Inside a freezer, each light inner door carries an 8 mm ball on a 4 mm stem that points into the chamber. Design the catch on the chamber's side wall that grabs this ball, pulls the door shut and lets go at a hand pull of 10 to 30 N.

With the door shut, the ball's centre is 15.5 mm from the wall and 17 mm behind the door's inner face. The door shrinks in the cold and carries the ball up to 2 mm further from the wall; the catch must work the same in both places. The ball arrives and leaves parallel to the wall. The wall is 0.8 mm stainless sheet with foam behind it. Sample racks pass 32 mm from the wall, so stay inside that.

Temperature runs from room level to -86 °C, with frost and ethanol wiping. Five doors a freezer make 10,000 a year.

The ball has to slide sideways yet be held front to back, so I use two jaws, above and below it, each 16 mm wide. They span 10 to 26 mm from the wall, which covers the ball's travel and clears the racks.

The jaws pinch to 3.6 mm at the mouth and widen behind it at 23 degrees a side. The ball sits on that slope, and the jaws' squeeze draws it inward and the door with it.

Strip of 0.8 mm spring steel 301 suits this. Opening for the ball bends each jaw 2.2 mm over 34 mm, which gives 3 x 190,000 x 0.8 x 2.2 / (2 x 34²) = 430 MPa, far below spring temper's strength. The release force is still to be tested.

At 10,000 a year it is stamped and formed in one piece. The jaw bends have 4 mm inside radii against cracking, and a 45 x 15 mm foot is welded to the wall.

The part in FreeCAD (millimetres):

```python
"""Spring clip. Jaws above and below the ball draw the door shut; the ball slides along them as the door shrinks.
The wall's face is x = 0 and the door lies toward -y; with the door shut, the ball's centre is at y = -24, z = 0"""

import math

import FreeCAD as App
import Part
from FreeCAD import Vector

UP = Vector(0, 0, 1)


def mirrored(corners):
    return corners + [(-x, *rest) for x, *rest in corners[::-1]]


CLIP_T = 0.8
CLIP_R = 4
CLIP_W = 15
CLIP_FOOT = 45
JAW_X, JAW_W, JAW = 18, 16, [(-6.5, -37), (-1, -31, CLIP_R), (-14, 0, CLIP_R)]  # from the wall; tip, hump and root


def outline(corners):
    """A face from (x, y) or (x, y, corner radius)."""
    points = [Vector(c[0], c[1], 0) for c in corners]
    arcs, starts, ends = [], [], []
    for i, corner in enumerate(corners):
        point = points[i]
        if len(corner) == 2:
            arcs.append(None)
            starts.append(point)
            ends.append(point)
            continue
        radius = corner[2]
        back = (points[i - 1] - point).normalize()
        ahead = (points[(i + 1) % len(points)] - point).normalize()
        half = back.getAngle(ahead) / 2
        start = point + back * (radius / math.tan(half))
        end = point + ahead * (radius / math.tan(half))
        middle = point + (back + ahead).normalize() * (radius / math.sin(half) - radius)
        arcs.append(Part.Arc(start, middle, end).toShape())
        starts.append(start)
        ends.append(end)
    edges = []
    for arc, end, start in zip(arcs, ends, starts[1:] + starts[:1]):
        if arc:
            edges.append(arc)
        edges.append(Part.LineSegment(end, start).toShape())
    return Part.Face(Part.Wire(edges))


def strip(corners, t, length):
    """Bent sheet, long in z, through (x, y) or (x, y, inside radius); its thickness lies to the left."""
    path, inside = [Vector(c[0], c[1], 0) for c in corners], [(*c, t)[2] for c in corners]
    lefts = [UP.cross((b - a).normalize()) for a, b in zip(path, path[1:])]
    near, far = [], []
    for point, radius, a, b in zip(path, inside, lefts[:1] + lefts, lefts + lefts[-1:]):
        radii = [(), ()] if a == b else [(radius + t,), (radius,)][:: 1 if a.cross(b).z > 0 else -1]
        other = point + (a + b) * (t / (1 + a.dot(b)))
        near.append((point.x, point.y, *radii[0]))
        far.append((other.x, other.y, *radii[1]))
    face = outline(near + far[::-1])
    face.translate(Vector(0, 0, -length / 2))
    return face.extrude(Vector(0, 0, length))


clip = strip([(0, CLIP_FOOT), (0, 0, 1.5 * CLIP_R), (JAW_X, 0)], CLIP_T, CLIP_W)
jaws = strip(mirrored(JAW), CLIP_T, JAW_W)
jaws.rotate(Vector(0, 0, 0), Vector(0, 1, 0), 90)
jaws.translate(Vector(JAW_X, 0, 0))

result = clip.fuse(jaws).removeSplitter()
Part.show(result)
```
